Design the skin for a prosthetic thumb. It is the surface that grips, with up to 31 N at the tip, and it also keeps water off the motor inside.

It is stretched over a hard plastic form with a rounded end. Near the tip the form is 20.5 mm wide and 19.3 mm deep, and it thickens toward the root. From the skin's root to the tip is about 79 mm along the thumb, which curves gently toward the fingers.

At its root the skin is joined for good to a silicone bellows that runs on into the palm. The bellows is 36 mm wide and 43 mm deep there, with a 1.6 mm wall. Over the last 5 mm it is thinned to its inner 0.8 mm, and the outside should run through without a step.

The skin must not creep round the form in use. Quantity: 150 a year.

Silicone bonds to the silicone bellows and stretches over the form, so the skin is moulded in it, over a core in a two-part mould. One closed end and one wide mouth let the core be pulled out.

To keep it from creeping, the skin is made smaller than the form: its inside lies 0.35 mm within the form's surface all round. Near the tip that stretches 19.8 mm to 20.5 mm, about 3.5%, enough to hold by its own grip without glue.

The wall is 1.5 mm, and the tip closes in a dome of 13 mm. There is no seam or opening beyond the root, so water can only reach the joint with the bellows. That joint is a half lap. The inside is cut back to leave the outer 0.8 mm of wall, which lies over the bellows' inner 0.8 mm. The adhesive gets a band instead of a thin edge, and the outside stays smooth.

The lap ends in a flat step, parallel to the mouth and 4.8 mm in from it. Along the skin, that makes the band 5 mm wide at the thumb's sides, about 6 mm on the outer side and about 7 mm in the crook toward the fingers. A lap between two of the thumb's own sections would be plainer, but these fan out round the bend at the root. It would be about 9 mm wide on the outer side but only about 1 mm in the crook, where the lip would also be under 0.4 mm thick. That is too little to keep water out at a place that flexes. The lip's 0.8 mm is therefore set out square to the skin, and it thickens to about 1.2 mm near its edge in the crook.

The bellows' designer is asked to draw the bellows' end to fill the same recess, 0.8 mm thick and up to the same step.

The model, in CadQuery:

```python
"""Thumb glove. Z is the axis on which the thumb swings, from the wrist up, and Y points out from it along the thumb; the middle of the root lies at Y = 32, Z = 54."""

import math
import cadquery as cq

THUMB = [(32, 54, 78, 18, 21.6, 21.6), (38.5, 63, 54, 16, 17.3, 17.2), (45, 76, 36, 13.7, 13.7, 13.8), (51.5, 90, 26, 11.4, 11, 10.7), (59.5, 104.5, 27, 11.4, 11, 10.6), (63.5, 112, 31, 10.5, 10.3, 9.4)]
THUMB_DOME = 13
THUMB_FULL = 2.1
THUMB_WALL = 1.5
BELLOWS_WALL = 1.6
# The bellows is bonded into the thumb's glove in a half lap, from the mouth to a flat step parallel to it: at least 5 mm along the skin.
# The rows also have the fullness of the back, and are sized so that the lip is about 0.8 mm thick square to the skin
THUMB_LAP = [(32, 54, 78, 18, 21.6, 21.4, 2.1), (36.2, 57.5, 78, 16.9, 23.4, 20.3, 2)]


def sin(degrees):
    return math.sin(math.radians(degrees))


def cos(degrees):
    return math.cos(math.radians(degrees))


def running(lengths):
    """The running total of the lengths, from 0."""
    run = [0]
    for length in lengths:
        run.append(run[-1] + length)
    return run


def last_up_to(values, t):
    """The index of the last of the rising values that is not above t."""
    return sum(v <= t for v in values) - 1


def between(rows, t):
    """The row at t (its first entry), on curves through the given rows that never overshoot them."""
    steps = [b[0] - a[0] for a, b in zip(rows, rows[1:])]
    rates = [[(v - u) / h for u, v in zip(a, b)] for a, b, h in zip(rows, rows[1:], steps)]
    slopes = [rates[0], *([2 * p * q / (p + q) if p * q > 0 else 0 for p, q in zip(a, b)] for a, b in zip(rates, rates[1:])), rates[-1]]
    k = min(max(last_up_to([r[0] for r in rows], t), 0), len(steps) - 1)
    s, h = (t - rows[k][0]) / steps[k], steps[k]
    return [(1 + 2 * s) * (1 - s) ** 2 * a + s * (1 - s) ** 2 * h * p + s * s * (3 - 2 * s) * b + s * s * (s - 1) * h * q for a, b, p, q in zip(rows[k], rows[k + 1], slopes[k], slopes[k + 1])]


def oval(x0, x1, y0, y1, full, count):
    """Points at even steps round a full oval, anticlockwise from its +Y side. full: the fullness of each quarter."""
    points, centre = [], (x0 + x1) / 2
    for quarter in (1, 2, 3, 0):
        power = 2 / full[quarter]
        turns = [90 * quarter + k / 2 for k in range(181)]
        fine = [(centre + (x1 - centre) * math.copysign(abs(round(cos(t), 12)) ** power, cos(t)), (y1 if quarter < 2 else y0) * abs(round(sin(t), 12)) ** power) for t in turns]
        run = running(math.dist(a, b) for a, b in zip(fine, fine[1:]))
        for k in range(count // 4):
            s = run[-1] * k / (count // 4)
            i = last_up_to(run, s)
            points.append(tuple(a + (b - a) * (s - run[i]) / (run[i + 1] - run[i]) for a, b in zip(fine[i], fine[i + 1])))
    return points


def ring(points):
    """A smooth closed outline through points, in four arcs."""
    p, n = [cq.Vector(*v) for v in points[1:] + points[:1]], len(points)

    def heading(i):
        return ((p[(i + 1) % n] - p[i - 1]) * 8 - p[(i + 2) % n] + p[i - 2]) * (1 / 12)

    return cq.Wire.assembleEdges([
        cq.Edge.makeSpline((p + p)[i:i + n // 4 + 1], tangents=[heading(i), heading((i + n // 4) % n)], parameters=list(range(n // 4 + 1)), scale=False)
        for i in range(0, n, n // 4)
    ])


def lofted(sections):
    return cq.Solid.makeLoft([ring(s) for s in sections])


def ahead(row, by, size=1.0):
    """A limb's row, moved along its own normal and scaled."""
    return (row[0] + by * sin(row[2]), row[1] + by * cos(row[2]), row[2], *(v * size for v in row[3:6]), *row[6:])


def limb(rows, wall=0.0, dome=0.0, full=THUMB_FULL, count=14):
    """A thumb or bellows through its rows, or the room inside its wall. dome closes the far end."""
    run = running(math.hypot(math.dist(a[:2], b[:2]), 0.6 * max(abs(v - u) for u, v in zip(a[3:6], b[3:6]))) for a, b in zip(rows, rows[1:]))
    table = [(s, *r) for s, r in zip(run, rows)]
    laid = [between(table, run[-1] * k / (count - 1))[1:] for k in range(count)]
    laid = [(*r[:3], *(v - wall for v in r[3:6]), *r[6:]) for r in laid]
    if dome:
        laid += [ahead(laid[-1], (dome - wall) * sin(t), cos(t) ** 0.85) for t in (18, 36, 52, 66, 77, 86)]
    sections = []
    for y, z, slope, half, back, front, *more in laid:
        fuller = more[0] if more else full
        sections.append([(u, y + v * cos(slope), z - v * sin(slope)) for u, v in oval(-half, half, -back, front, (full, full, fuller, fuller), 16)])
    return lofted(sections)


def thumb_lap(wall=BELLOWS_WALL / 2):
    return limb(THUMB_LAP, wall, count=2)


def thumb_glove_form():
    """The outside, and the room inside. At the mouth the lap alone shapes the room, which would else thin the lip's edge in the crook."""
    mouth = limb([ahead(THUMB[0], by) for by in (-1, 2)], -5, count=2)
    return limb(THUMB, dome=THUMB_DOME), limb(THUMB, THUMB_WALL, THUMB_DOME).cut(mouth).fuse(thumb_lap())


outside, room = thumb_glove_form()
result = cq.Workplane(obj=outside).cut(cq.Workplane(obj=room))
```
